We need the roller that follows the cam in an engine rocker arm. It turns on 15 loose needles, each 2 mm across and 6.8 mm long, round a 7.816 mm pin. The bearing needs 0.01 to 0.04 mm of radial play.

On each side lies a hardened washer, 14 mm across and 0.8 mm thick, in a slot 8.6 mm wide. End play should be 0.1 to 0.4 mm. Measured from the pin's axis, the fork's cheeks reach out 8.2 mm and the slot's floor lies 11.6 mm away. The cam must touch only the roller.

The cam presses with up to 1,080 N at every valve opening, and the arm may sit slightly skew to it. Engine oil reaches 130 °C. Quantity: 200,000 a year.

The surface sees rolling contact inside and out, so I choose bearing steel 100Cr6, cold formed and pierced, hardened right through and ground all over.

The bore is the pin plus two needles plus play: 7.816 + 4 + 0.02 = 11.836 mm. The outside is 18.5 mm. That stands 1.05 mm proud of the cheeks, clears the slot's floor by 2.3 mm and leaves a 3.3 mm wall over the needles.

Width is 6.8 mm, the same as the needles. With both washers the pack is 8.4 mm, which gives 0.2 mm of end play.

A skew arm would load one edge of a straight tread. The tread is therefore crowned by 0.01 mm on the radius, and its edges are broken by 0.3 mm. The bore's edges are broken by 0.2 mm.

CAD program (FreeCAD, mm):

```python
"""Roller. The tread is crowned, so that a skew to the cam loads no edge."""

import FreeCAD as App
import Part
from FreeCAD import Vector

PIN_D = 7.8
BREAK = 0.3
ROLLER_D = 18.5
ROLLER_W = 6.8
NEEDLE_D = 2
ROLLER_PLAY = 0.02
PIN_TIGHT = 0.016
CROWN = 0.01
SMALL_BREAK = 0.2
RACE_D = PIN_D + PIN_TIGHT
ROLLER_ID = RACE_D + 2 * NEEDLE_D + ROLLER_PLAY

r, inner, end, b = ROLLER_D / 2 - CROWN, ROLLER_ID / 2, ROLLER_W / 2, SMALL_BREAK
tread = Part.Arc(
    Vector(r, 0, BREAK - end),
    Vector(ROLLER_D / 2, 0, 0),
    Vector(r, 0, end - BREAK),
).toShape()
sides = Part.makePolygon([
    Vector(r, 0, end - BREAK),
    Vector(r - BREAK, 0, end),
    Vector(inner + b, 0, end),
    Vector(inner, 0, end - b),
    Vector(inner, 0, b - end),
    Vector(inner + b, 0, -end),
    Vector(r - BREAK, 0, -end),
    Vector(r, 0, BREAK - end),
])
profile = Part.Face(Part.Wire([tread] + sides.Edges))
roller = profile.revolve(Vector(0, 0, 0), Vector(0, 0, 1), 360)

result = roller
Part.show(result)
```
